This plate closes the rear of a small brushed motor and holds the rotor's rear bush. Datum: the face that rests on a step in the can, on the axis, seen from the rotor; sizes in mm, depths rearward.

- Can: 32.8 bore behind the step. Its rim is closed over the plate.
- Bush: 5.05 across, 3.5 long, from 0.5 to 4.0 deep. It must stay in line with the front bush.
- Shaft: 2.02, running on out through the back.
- Circuit board: 3.8 to 5.0 deep, with a 7.2 hole for whatever surrounds the bush.
- Brush carrier, lying on the datum face: two insulating posts, 4.8 x 2.4, pass through at (0, 11.8) and (0, -11.8), long side along x. Two 1.8 studs pass at (12, 0) and (-12, 0).
- Assembly pins, just under 2 across, enter at (6.7, 3.5) and (-6.7, -3.5) to hold the brushes apart.

The bush sees only a few newtons. 50,000 a year.

A flat rim with a deep bearing cup, made 50,000 times, is a drawn part. I use 1 mm DC01 steel, zinc plated.

The cup is drawn rearward and its last draw sizes it to 5.0 mm, so the bush presses in by 0.05 mm. With 1 mm walls the cup is 7.0 mm outside, which leaves 0.1 mm all round in the board's hole, and it ends flush with the board's back. Its end wall backs the bush, with a 3 mm hole for the shaft.

The rim is 32.75 mm across and fits the can with 0.05 mm of play. It is trimmed true to the cup, since that is what puts the bush on the motor's axis.

The post openings are 5.0 x 2.6 mm and the stud holes 1.9 mm, which lets the moulded carrier drop in. The two pin holes are 2 mm.

CAD program (FreeCAD, mm):

```python
"""End plate, drawn as seen from behind: z runs rearward from the rim's rear face, so the brief's datum face is at z = -1, and y is the reverse of the brief's."""

import math

import FreeCAD as App
import Part
from FreeCAD import Vector

GAP, SLACK = 0.05, 0.2  # beside a clip or pin; where a moulding must go in or latch
RIM_BORE = 32.8  # the can's rim is thinner, and the end plate lies on the step
NOSE_RADIUS = 0.3
NOSE_HOLE_D = 3
REAR_NOSE_H = 4
ROTOR_BUSH_D = 5
COMMUTATOR_D = 6
END_PLATE_T = 1
POST_W = 4.8
POST_T = 2.4
STUD_D = 1.8
STUD_R = 12
TAB_SPAN = 24.1
TAB_T = 0.5
BRUSH_L = 4
SPREADER_D, SPREADER_Y = 2, 3.5  # holes for the pins that hold the brushes apart while the end plate goes on
TAB_R = (TAB_SPAN - TAB_T) / 2
LEAF_X = COMMUTATOR_D / 2 + BRUSH_L
SPREADER_AT = [(side * (LEAF_X - 0.3), side * SPREADER_Y) for side in (-1, 1)]
STUD_AT = [(-STUD_R, 0), (STUD_R, 0)]


def half_section(points):
    """The section of a round piece, as (radius, z) or (radius, z, corner radius)."""
    corners = [Vector(point[0], 0, point[1]) for point in points]
    bends = []
    for i, (corner, point) in enumerate(zip(corners, points)):
        if len(point) == 2:
            bends.append([corner])
            continue
        radius = point[2]
        back = (corners[i - 1] - corner).normalize()
        ahead = (corners[(i + 1) % len(corners)] - corner).normalize()
        half_angle = back.getAngle(ahead) / 2
        length = radius / math.tan(half_angle)
        middle = corner + (back + ahead).normalize() * (radius / math.sin(half_angle) - radius)
        bends.append([corner + back * length, middle, corner + ahead * length])
    edges = []
    for i, bend in enumerate(bends):
        edges.append(Part.LineSegment(bends[i - 1][-1], bend[0]).toShape())
        if len(bend) == 3:
            edges.append(Part.Arc(*bend).toShape())
    return Part.Face(Part.Wire(edges))


def nose_section(t, side, bore, height):
    """One face of the drawn nose that holds a rotor bush, from the flat sheet to the axis. side: 0 inside, 1 outside."""
    r, top = bore / 2 + side * t, height - (1 - side) * t
    return [(r, (side - 1) * t, NOSE_RADIUS + (1 - side) * t), (r, top, NOSE_RADIUS + side * t), (0, top)]


def end_plate_section(side):
    return [((RIM_BORE - GAP) / 2, (side - 1) * END_PLATE_T)] + nose_section(END_PLATE_T, side, ROTOR_BUSH_D, REAR_NOSE_H)


STUD_HOLE_D = STUD_D + 2 * GAP

section = half_section(end_plate_section(1) + end_plate_section(0)[::-1])
plate = section.revolve(Vector(0, 0, 0), Vector(0, 0, 1), 360)

holes = [Part.makeCylinder(NOSE_HOLE_D / 2, REAR_NOSE_H + 2 * END_PLATE_T, Vector(0, 0, -END_PLATE_T))]
slot_w, slot_t = POST_W + SLACK, POST_T + SLACK
for y in (-TAB_R, TAB_R):
    slot = Part.makeBox(slot_w, slot_t, END_PLATE_T, Vector(-slot_w / 2, y - slot_t / 2, -END_PLATE_T))
    holes.append(slot.makeFillet(0.55, [e for e in slot.Edges if e.BoundBox.ZLength > END_PLATE_T / 2]))
for x, y in SPREADER_AT:
    holes.append(Part.makeCylinder(SPREADER_D / 2, END_PLATE_T, Vector(x, -y, -END_PLATE_T)))
for x, y in STUD_AT:
    holes.append(Part.makeCylinder(STUD_HOLE_D / 2, END_PLATE_T, Vector(x, y, -END_PLATE_T)))

result = plate.cut(holes)
Part.show(result)
```
